A servo's motor pinion drives this wheel at 5.3:1. The pinion has 10 teeth of module 0.3, pressure angle 20°, profile shift +0.35, thinned by 0.025 mm, on centres of 9.45 mm.

The wheel is carried by a hardened steel pinion that turns on a pin. That pinion has 12 teeth of module 0.3, ground down to a seat 3.9 mm across and 1.25 mm long. Its teeth are 0.55 mm wide at their feet there, and its root is 3.06 mm. The full teeth, 4.41 mm across, form a shoulder at z = 0, and the wheel goes on below it. The deck lies at z = −1.3, another gear at z = +0.3, and the nearest walls stand 8.35 mm from the axis.

Stall torque is 56 mN·m and speed 3,500 rpm, in grease. The joint must not slip. We need 30,000 a year.

Ten teeth times 5.3 makes 53. With a shift of −0.35 the wheel is 16.29 mm across and clears the walls by 0.2 mm.

The tooth force is 56 mN·m / 7.95 mm = 7 N. On a 1.0 mm face this gives 7 / (1.0 × 0.3 × ⅓) = 70 MPa, within reach of brass. The thin disc is turned, broached and hobbed, and leaves 0.3 mm to the deck and to the gear above.

The joint is a toothed hole. Twelve keyways, 3.885 mm across, grip the tips of the seat with 0.015 mm of interference. They are 0.6 mm wide, so the flanks stay at least 0.02 mm clear and don't fight the press fit. If the grip slips, the keys between the teeth still drive. The keys reach in to 3.3 mm, clear of the pinion's root.

Keyway corners are rounded to R0.1. A countersink, 4.1 mm at its mouth, leads the seat in and stays inside the 4.41 mm shoulder.

The part in CadQuery (millimetres):

```python
"""First wheel, drawn upside down: the face against the pinion's shoulder lies on z = 0, and the face toward the deck on z = 1."""

import math
import cadquery as cq

STAGES = [(0.3, 10, 53, 1.0), (0.3, 12, 48, 1.5), (0.3, 12, 48, 2.0), (0.4, 13, 42, 4.3)]
SHIFT, PRESSURE_ANGLE = 0.35, 20  # pinions plus, wheels minus
THINNING = [0.025, 0.015, 0.01, 0.008]  # backlash of each gear, by stage: least where the output feels it most
FACES = [stage[3] for stage in STAGES]
SEAT_D = {1: 3.9, 2: 3.9, 3: 5.5}  # by stage
KEY_D = {1: 3.3, 2: 3.3, 3: 4.7}  # across the keys in the wheel's hole
KEYWAY_W, KEYWAY_R = {1: 0.6, 2: 0.6, 3: 0.8}, 0.1  # 0.02 clear of each flank
PRESS = {1: 0.015, 2: 0.015, 3: 0.025}  # the fit alone holds the stall torque; the hardened third wheel takes more
SINK = 0.1  # the countersink starts outside the seat


def polar(radius, angle):
    return radius * math.cos(angle), radius * math.sin(angle)


def wheel_of(stage):
    return STAGES[stage][0], STAGES[stage][2], -SHIFT, THINNING[stage]


def tip_d(module, teeth, shift, *_):
    return module * (teeth + 2 + 2 * shift)


def half_tooth(module, teeth, shift, thinning, radius):
    """Half the angle that an involute tooth fills at this radius."""
    pressure = math.radians(PRESSURE_ANGLE)
    there = math.acos(min(1, module * teeth / 2 * math.cos(pressure) / radius))
    thickness = module * (math.pi / 2 + 2 * shift * math.tan(pressure)) - thinning
    return thickness / (module * teeth) + math.tan(pressure) - pressure - math.tan(there) + there


def gear_outline(module, teeth, shift, thinning):
    """Involute teeth, the first on +x."""
    tip, root = tip_d(module, teeth, shift) / 2, module * (teeth / 2 - 1.25 + shift)
    start = max(root, module * teeth / 2 * math.cos(math.radians(PRESSURE_ANGLE)))
    flank = [(r, half_tooth(module, teeth, shift, thinning, r)) for r in (start + (tip - start) * k / 4 for k in range(5))]
    pitch, foot = 2 * math.pi / teeth, flank[0][1]
    outline = cq.Workplane("XY").moveTo(*polar(root, -foot))
    for k in range(teeth):
        turn = k * pitch
        rising = [polar(r, turn - a) for r, a in flank]
        falling = [polar(r, turn + a) for r, a in reversed(flank)]
        if start > root:
            outline = outline.lineTo(*rising[0])
        outline = (
            outline.spline(rising[1:], includeCurrent=True)
            .threePointArc(polar(tip, turn), falling[0])
            .spline(falling[1:], includeCurrent=True)
        )
        if start > root:
            outline = outline.lineTo(*polar(root, turn + foot))
        outline = outline.threePointArc(polar(root, turn + pitch / 2), polar(root, turn + pitch - foot))
    return outline.close()


def toothed_hole(stage):
    """The hole in a wheel: its keyways grip the tips of the pinion's seat, and its keys stand between the teeth."""
    depth, teeth = FACES[stage - 1], STAGES[stage][1]
    radius, half_width = (SEAT_D[stage] - PRESS[stage]) / 2, KEYWAY_W[stage] / 2
    inner = (KEY_D[stage] - half_width) / 2
    corner = math.sqrt(radius**2 - half_width**2)
    keyway = (
        cq.Workplane("XY")
        .moveTo(inner, -half_width)
        .lineTo(corner, -half_width)
        .threePointArc((radius, 0), (corner, half_width))
        .lineTo(inner, half_width)
        .close()
        .extrude(depth)
        .edges("|Z")
        .edges(">X")
        .fillet(KEYWAY_R)
    )
    hole = cq.Workplane("XY").circle(KEY_D[stage] / 2).extrude(depth)
    for k in range(teeth):
        hole = hole.union(keyway.rotate((0, 0, 0), (0, 0, 1), 360 * k / teeth))
    return hole


def countersink(stage):
    """The lead-in of a toothed hole; its mouth lies on z = 0."""
    mouth = SEAT_D[stage] / 2 + SINK
    return cq.Workplane(obj=cq.Solid.makeCone(mouth, 0, mouth))


def flat_wheel(stage):
    """A wheel that sits on the pinion of the next stage, which enters at z = 0."""
    return (
        gear_outline(*wheel_of(stage))
        .extrude(FACES[stage])
        .cut(toothed_hole(stage + 1))
        .cut(countersink(stage + 1))
    )


result = flat_wheel(0)
```
